Design the outer end of a flying wing's port half, with the vertical surface that keeps the aircraft straight; it needs about 100 cm² of side area. Sizes are in millimetres from the centreline, aft from the nose ring and up from the thrust line. The wing ends in a flat rib at 433, with a 144 mm chord from station 331 and about 16 mm of thickness. The rib itself stops at station 446; behind it an elevon swings 20° each way, 1.5 mm inboard of the joint. From the rib a 6 mm carbon tube, swept 23°, runs from station 372 to an M3 thread in its end at 487, station 395. A 3.2 mm hole in the rib at station 441 sets the twist. A 2 mm hinge rod, swept 16°, passes behind the rib at station 448, ends at 494 and must be kept in; its inner end lies open under the wing, where a pick can push it outward. Tube, hole and rod all lie within 0.6 mm of the thrust line's height. Half the span may be 550. The ground is 124 below at touchdown, and this part scrapes it when a wing drops. Side air load is about 4 N. 100 a year, exchanged on site with hand tools.

Because it scrapes the ground, the tip is a wear part and is not glued. It slides onto the carbon tube, its own 3 mm dowel enters the rib's hole, and one M3 screw through the fin draws it to the thread in the tube's end. A set screw in the fin shuts the hinge rod in. To change the tip, the rod is first pushed from its inner end out through the set screw's hole, and goes back last: it runs 7° off the tube, so the tip cannot slide with the rod in it.

Cap and fin are one piece of sintered PA12, ending 500 mm from the centreline. The fin runs from 34.5 mm above the thrust line to 55.5 mm below, so 68 mm stays free on a level touch. It is a 1.6 mm plate inside a 6 mm deep rim: the rim stiffens it, and a solid plate holds no powder.

The cap is hollow. It is blown out from two windows in the joint face to two 4.5 mm holes in the fin. It is built leading edge down.

The model, in CadQuery:

```python
"""Port tip."""

import math
import cadquery as cq

SLIDE = 0.3
LEAD_IN = 0.5
CLEAR = {1.6: 1.8, 2: 2.4, 2.5: 2.9, 3: 3.4}
INSERT_LENGTH = {2: 3, 2.5: 4, 3: 4}    # heat-set brass inserts, for a hole 1 larger than their thread
HULL_R = 43
HALF_SPAN = 500
FIN_T = 6
TIP_JOINT = 433
APEX, LE_SWEEP = 110, 27
TE_INNER, TE_INNER_SWEEP, TE_OUTER, TE_SWEEP, TE_BLEND = 443.5, 23.5, 366.5, 14, 12
ROOT_THICK, TIP_THICK, TE_THICK = 30, 13.5, 1
CAMBER, REFLEX, WASHOUT = 0.19, 0.8, 2                            # 2% camber, reflexed behind 80% of the chord
SKIN = 0.8
SPAR_FLOAT = 0.5                        # beyond the outer spar's end, so that it does not hold the tip off its seat
OUTER_SPAR_X, OUTER_SPAR_Y, OUTER_SPAR_SWEEP, OUTER_SPAR = 165, 258, 23, (6, 4, 350)
DOWEL_SHARE = 0.765
DOWEL = (3, 5)
FIN_BLEND = [(-3, 0), (-1.4, 0.4), (-0.4, 1.2), (0.2, 2.4)]        # from the fin's inner face, and how far the skin swells there
FIN_OUTLINE = [(357, 3.5), (362, 8.5), (375, 13), (395, 19), (435, 29), (470, 34), (505, 34.5), (532, 31.5), (541.5, 25.5), (537, 18), (526.5, 8), (514, -2), (504, -12),
               (497, -25), (491, -42), (480, -53), (460, -55.5), (438, -53), (412, -43), (388, -29), (369, -13), (360, -3.5)]
FIN_WEB, FIN_RIM = 1.6, (2.5, 4)        # a solid plate, dished from outside; its rim's width at the face and at the floor
TIP_WINDOWS, FIN_VENTS, FIN_VENT_D = [(0.12, 16, 6), (0.5, 40, 6.5)], (0.12, 0.62), 4.5    # for the powder: share of the chord, length and height; holes in the fin
SPAR_INSERT, TIP_SCREW_SEAT = (3.9, 12, 5.4, 0.6), 10.5           # diameter, length and flange; from the outer spar's end to the head of the tip's screw
ELEVON_X = 173
ELEVON_Y = 371
HINGE_SWEEP = 16
HINGE_SETBACK = 2.6
HINGE_ROD_D = 2
SIDES = (1, -1)
X = cq.Vector(1, 0, 0)


def sin(angle):
    return math.sin(math.radians(angle))


def cos(angle):
    return math.cos(math.radians(angle))


def tan(angle):
    return math.tan(math.radians(angle))


def rib_plane(x):
    """A side view: sketched in y and z, extruded toward the port tip."""
    return cq.Workplane("YZ", origin=(x, 0, 0))


def pad(xs, ys, zs):
    """A rectangular pad or pocket between limits."""
    size = [abs(b - a) for a, b in (xs, ys, zs)]
    return cq.Workplane("XY").box(*size, centered=False).translate((min(xs), min(ys), min(zs)))


def boss(start, way, d, length):
    """A round boss or, cut, a plain hole."""
    return cq.Workplane(cq.Plane(start, normal=way)).circle(d / 2).extrude(length)


def countersink(mouth, way, d, head):
    """A 90 degree cone from the head's size at the mouth down to d, and room for the head above it."""
    cone = cq.Solid.makeCone(head / 2, d / 2, (head - d) / 2, mouth, way)
    return cq.Workplane(obj=cone).union(boss(mouth, -way, head, 1))


def insert_hole(mouth, way, thread, depth):
    """The seat of a heat-set insert; a depth beyond the insert's length would leave room for a screw's tip."""
    # The hole is the size that the insert's maker asks; the knurl, 0.5 larger, melts into its wall
    seat = boss(mouth - way, way, thread + 1, INSERT_LENGTH[thread] + 1)
    return seat.union(boss(mouth, way, CLEAR[thread], depth))


def leading_edge(x):
    return APEX + x * tan(LE_SWEEP)


def trailing_edge(x):
    inner, outer = TE_INNER - x * tan(TE_INNER_SWEEP), TE_OUTER + x * tan(TE_SWEEP)
    return max(inner, outer) + max(TE_BLEND - abs(inner - outer), 0) ** 2 / (4 * TE_BLEND)


def on_chord(x, share):
    return leading_edge(x) + share * (trailing_edge(x) - leading_edge(x))


def section_at(x, y):
    """Height of the mean line and half the thickness: a four-digit thickness form on a reflexed mean line, washed out toward the tip."""
    chord = trailing_edge(x) - leading_edge(x)
    s = max((y - leading_edge(x)) / chord, 0)
    thick = ROOT_THICK + (TIP_THICK - ROOT_THICK) * (x - HULL_R) / (HALF_SPAN - HULL_R)
    half = 5 * thick * (0.2969 * s ** 0.5 - 0.126 * s - 0.3516 * s ** 2 + 0.2843 * s ** 3 - 0.1036 * s ** 4) + s * TE_THICK / 2
    return chord * (s - REFLEX) * (tan(WASHOUT * x / HALF_SPAN) - CAMBER * s * (1 - s)), half


def spline(points):
    return cq.Edge.makeSpline(points, parameters=list(range(len(points))))


def aerofoil(x, grow=0):
    steps = 12
    points = []
    for k in range(-steps, steps + 1):
        y = on_chord(x, 1 - cos(90 * k / steps))
        mean, half = section_at(x, y)
        swell = grow * min(abs(k) / 3, 1)
        points.append(cq.Vector(x, y + 0.3 * grow * (2 * abs(k) / steps - 1), mean + math.copysign(half + swell, k)))
    return cq.Wire.assembleEdges([spline(points), cq.Edge.makeLine(points[-1], points[0])])


def aerofoil_room(x):
    """The section inside the skin, which leaves the nose and the trailing edge solid."""
    front, back, steps = leading_edge(x) + 2, trailing_edge(x) - 7.5, 12
    sides = []
    for side in SIDES:
        points = []
        for k in range(steps + 1):
            y = front + (back - front) * k * (k + 3) / (steps * (steps + 3))
            here, next_on = (mean + side * half for mean, half in (section_at(x, y), section_at(x, y + 0.01)))
            points.append(cq.Vector(x, y, here - side * SKIN * math.hypot(1, (next_on - here) / 0.01 / cos(LE_SWEEP))))
        sides.append(points)
    upper, lower = sides
    return cq.Wire.assembleEdges([
        spline(upper),
        cq.Edge.makeLine(upper[-1], lower[-1]),
        spline(lower[::-1]),
        cq.Edge.makeLine(lower[0], upper[0]),
    ])


HINGE_WAY = cq.Vector(cos(HINGE_SWEEP), sin(HINGE_SWEEP), 0)
OUTER_SPAR_START = cq.Vector(OUTER_SPAR_X, OUTER_SPAR_Y, section_at(OUTER_SPAR_X, OUTER_SPAR_Y)[0])
OUTER_SPAR_WAY = cq.Vector(cos(OUTER_SPAR_SWEEP), sin(OUTER_SPAR_SWEEP), -OUTER_SPAR_START.z / OUTER_SPAR[2]).normalized()


def on_hinge(x):
    return cq.Vector(x, ELEVON_Y + HINGE_SETBACK / cos(HINGE_SWEEP) + (x - ELEVON_X) * tan(HINGE_SWEEP), 0)


def dowel_at(x):
    y = on_chord(x, DOWEL_SHARE)
    return cq.Vector(x, y, section_at(x, y)[0])


def dowel(x):
    """With the spar, it sets the twist of the joint."""
    start = dowel_at(x) + OUTER_SPAR_WAY
    end = start - OUTER_SPAR_WAY * DOWEL[1]
    cone = cq.Solid.makeCone(DOWEL[0] / 2, DOWEL[0] / 2 - LEAD_IN, LEAD_IN, end, -OUTER_SPAR_WAY)
    return boss(start, -OUTER_SPAR_WAY, *DOWEL).union(cq.Workplane(obj=cone))


def on_outer_spar(x):
    return OUTER_SPAR_START + OUTER_SPAR_WAY * ((x - OUTER_SPAR_X) / OUTER_SPAR_WAY.x)


ROD_PLUG_AT = on_hinge(HALF_SPAN - 0.7)
OUTER_SPAR_END = OUTER_SPAR_START + OUTER_SPAR_WAY * OUTER_SPAR[2]
TIP_SCREW_AT = OUTER_SPAR_END + OUTER_SPAR_WAY * TIP_SCREW_SEAT


def make_port_tip():
    """A wear part: it slides onto the outer spar, a dowel clocks it, and one screw into the spar's end draws it against the wing."""
    fin_x, collar = HALF_SPAN - FIN_T, OUTER_SPAR[0] + 2.6
    fin = rib_plane(fin_x).spline(FIN_OUTLINE, periodic=True)
    edge = fin.val()

    rims = []
    for x, rim in zip((HALF_SPAN + 0.1, fin_x + FIN_WEB), FIN_RIM):
        points = [edge.positionAt(k / 60) + edge.tangentAt(k / 60).cross(X) * rim + X * (x - fin_x) for k in range(60)]
        rims.append(cq.Wire.assembleEdges([cq.Edge.makeSpline(points, periodic=True)]))
    dish = (
        cq.Workplane(obj=cq.Solid.makeLoft(rims, True))
        .cut(boss(on_hinge(fin_x - 2), HINGE_WAY, 7.5, 12))
        .cut(boss(OUTER_SPAR_END, OUTER_SPAR_WAY, collar + 1, TIP_SCREW_SEAT + 1))
    )
    plate = fin.wire().extrude(FIN_T).faces("|X").edges().fillet(1.2).cut(dish)

    room = (
        cq.Workplane(obj=cq.Solid.makeLoft([aerofoil_room(x) for x in range(20, HALF_SPAN + 1, 20)]))
        .intersect(pad((TIP_JOINT + 1.2, fin_x - 0.2), (0, 600), (-50, 50)))
        .cut(boss(on_outer_spar(TIP_JOINT + 3) - OUTER_SPAR_WAY * 5.5, OUTER_SPAR_WAY, collar, 11))
        .cut(boss(OUTER_SPAR_END - OUTER_SPAR_WAY * 8, OUTER_SPAR_WAY, collar, 20))
    )
    for x in (TIP_JOINT - 1, fin_x - 5):
        room = room.cut(boss(on_hinge(x), HINGE_WAY, 4.4, 13))

    sections = [aerofoil(TIP_JOINT), *(aerofoil(fin_x + x, swell) for x, swell in FIN_BLEND)]
    tip = cq.Workplane(obj=cq.Solid.makeLoft(sections, True)).union(plate).cut(room).union(dowel(TIP_JOINT))

    holes = boss(OUTER_SPAR_START, OUTER_SPAR_WAY, OUTER_SPAR[0] + SLIDE, OUTER_SPAR[2] + SPAR_INSERT[3] + SPAR_FLOAT)
    for mouth in (on_outer_spar(TIP_JOINT + 1), OUTER_SPAR_END - OUTER_SPAR_WAY * 8):
        holes = holes.union(countersink(mouth, OUTER_SPAR_WAY, OUTER_SPAR[0] + SLIDE, OUTER_SPAR[0] + SLIDE + 2 * LEAD_IN))
    holes = (
        holes
        .union(boss(OUTER_SPAR_END, OUTER_SPAR_WAY, CLEAR[3], TIP_SCREW_SEAT))
        .union(boss(TIP_SCREW_AT, OUTER_SPAR_WAY, 6.6, 6))
        .union(boss(on_hinge(TIP_JOINT - 2), HINGE_WAY, HINGE_ROD_D + SLIDE, 80))
        .union(insert_hole(ROD_PLUG_AT, -HINGE_WAY, 3, INSERT_LENGTH[3]))   # a set screw here keeps the hinge rod in
    )
    for share, length, height in TIP_WINDOWS:               # the cap is one straight room, blown through from the joint rib to the fin
        y = on_chord(TIP_JOINT, share)
        holes = holes.union(rib_plane(TIP_JOINT - 1).center(y, section_at(TIP_JOINT, y)[0]).slot2D(length, height).extrude(3))
    for share in FIN_VENTS:
        y = on_chord(fin_x, share)
        holes = holes.union(boss(cq.Vector(fin_x - 1, y, section_at(fin_x, y)[0]), X, FIN_VENT_D, FIN_WEB + 2))
    return tip.cut(holes)


result = make_port_tip()
```
